Design the part that holds the front bearings of a router spindle on its aluminium housing and closes the motor against dust; 3,000 a year. From the housing's front face, the bearings' 47 mm outer rings reach from 23 mm ahead to 7 mm behind, an M52 × 1 cap clamps them from the front, they may be touched only outside 41 mm diameter, and a 30 mm shaft collar starts 7 mm and the winding 13 mm behind. The housing offers a 70.5 mm bore, four M5 threads 14.5 mm to each side and 40 mm above and below the axis, and a face 82 mm wide, 46 mm down and 46.5 mm up, whose corner ducts, beyond 21 mm sideways and 39 mm radius, must stay open; the bearings bring 415 N sideways and 260 N rearward, and run up to 50 K warmer than at assembly.

The bearings must stay true to the housing. In aluminium the bore would outgrow the rings by 11 × 10⁻⁶ × 47 × 50 = 0.026 mm, so the seat is steel C45. It is turned from bar and nickel plated.

The bore is 47.006 mm, a close sliding fit. Bore, shoulder, 70.48 mm spigot and flange face are ground in one holding, so they share one axis. The shoulder takes the 260 N and touches only the outer ring. Behind it a 0.6 mm recess clears the turning inner ring, and a 30.4 mm hole leaves 0.2 mm a side round the shaft's collar against dust.

The 80 mm flange laps the ducts by about 1 mm, and two 40 mm lugs reach the screws between them. The flange is 8 mm thick, so 5.2 mm counterbores sink the heads and leave 2.8 mm under them. The 75 mm nose ahead just clears those counterbores.

The part in FreeCAD (millimetres):

```python
"""Front seat. Z runs rearward from its front end, 35 mm ahead of the housing's front face, and Y runs up.
Stations such as SEAT_X and SEAT_END count rearward from the housing's front face."""

import FreeCAD as App
import Part
from FreeCAD import Vector
from math import hypot

FRONT_BORE = 70.5
FRONT_SCREWS = [(y, z) for y in (-14.5, 14.5) for z in (-40, 40)]  # M5
FRONT_BEARING = (25, 47, 12, 32, 40)
BEARING_X = -23
SPACER_L = 6
SHOULDER_X = BEARING_X + 2 * FRONT_BEARING[2] + SPACER_L
OUTER_SPACER = (41, 46.95)
NOSE_D, SEAT_X, FLANGE_D, FLANGE_T = 75, -35, 80, 8
LUG_W, LUG_H, LUG_R, ROOT_R = 40, 91, 2, 3.2  # round roots
COUNTERBORE = (9, 5.2)
CAP_THREAD = 52
GAP = 0.2  # a side, round the shaft's collar
SEAT_BORE, SPIGOT = FRONT_BEARING[1] + 0.006, FRONT_BORE - 0.02
SEAT_END, COLLAR_D = SHOULDER_X + 3, 30
SEAT_OUT = [(NOSE_D, -FLANGE_T, 0.3, 0), (FLANGE_D, 0), (SPIGOT - 0.6, 2), (SPIGOT, SEAT_END, 0.3, 0.8)]
SEAT_IN = [(CAP_THREAD, -27), (CAP_THREAD + 0.5, -25), (SEAT_BORE, SHOULDER_X - 2, 0.5, 0),
           (SEAT_BORE + 0.8, SHOULDER_X), (OUTER_SPACER[0], SHOULDER_X + 0.6),
           (COLLAR_D + 2 * GAP, SEAT_END)]  # M52 x 1; the last step is a gap seal on the shaft's collar


def steps(start, rows, bore=False):
    """The (diameter, z) corners of turned steps; z = 0 at station start."""
    corners, z, way = [], 0, 2 if bore else -2
    for k, (d, end, *chamfers) in enumerate(rows):
        first, last = chamfers or (0, 0)
        near = [row[0] for row in rows[max(k - 1, 0):k + 2]]
        foot = [next((n for n in near if c and abs(d + way * c - n) < 0.1), d + way * c) for c in (first, last)]  # a chamfer runs out on its neighbour
        for corner in [(foot[0], z), (d, z + first), (d, end - start - last), (foot[1], end - start)]:
            if corner not in corners:
                corners.append(corner)
        z = end - start
    return corners


def half_section(outside):
    """The face between a list of (diameter, z) and the axis, to revolve about Z."""
    corners = outside + [(0, outside[-1][1]), (0, outside[0][1]), outside[0]]
    return Part.Face(Part.makePolygon([Vector(0, d / 2, z) for d, z in corners]))


face = -FLANGE_T - SEAT_X
middle = face + FLANGE_T / 2
seat = half_section(steps(SEAT_X, SEAT_OUT)).revolve(Vector(0, 0, 0), Vector(0, 0, 1), 360)

# a lug above and below the flange's disc
lugs = Part.makeBox(LUG_W, LUG_H, FLANGE_T, Vector(-LUG_W / 2, -LUG_H / 2, face))
lugs = lugs.makeFillet(LUG_R, [e for e in lugs.Edges if abs(e.CenterOfMass.z - middle) < 0.01])
seat = seat.fuse(lugs).removeSplitter()
roots = []
for e in seat.Edges:
    c = e.CenterOfMass
    if (abs(c.z - middle) < 0.01 and abs(abs(c.x) - LUG_W / 2) < 0.01
            and abs(hypot(c.x, c.y) - FLANGE_D / 2) < 0.01):
        roots.append(e)
seat = seat.makeFillet(ROOT_R, roots)

bore = half_section(steps(SEAT_X, SEAT_IN, bore=True)).revolve(Vector(0, 0, 0), Vector(0, 0, 1), 360)
seat = seat.cut(bore)
for p in FRONT_SCREWS:
    seat = seat.cut(Part.makeCylinder(5.5 / 2, FLANGE_T, Vector(*p, face)))
    seat = seat.cut(Part.makeCylinder(COUNTERBORE[0] / 2, COUNTERBORE[1], Vector(*p, face)))

result = seat
Part.show(result)
```
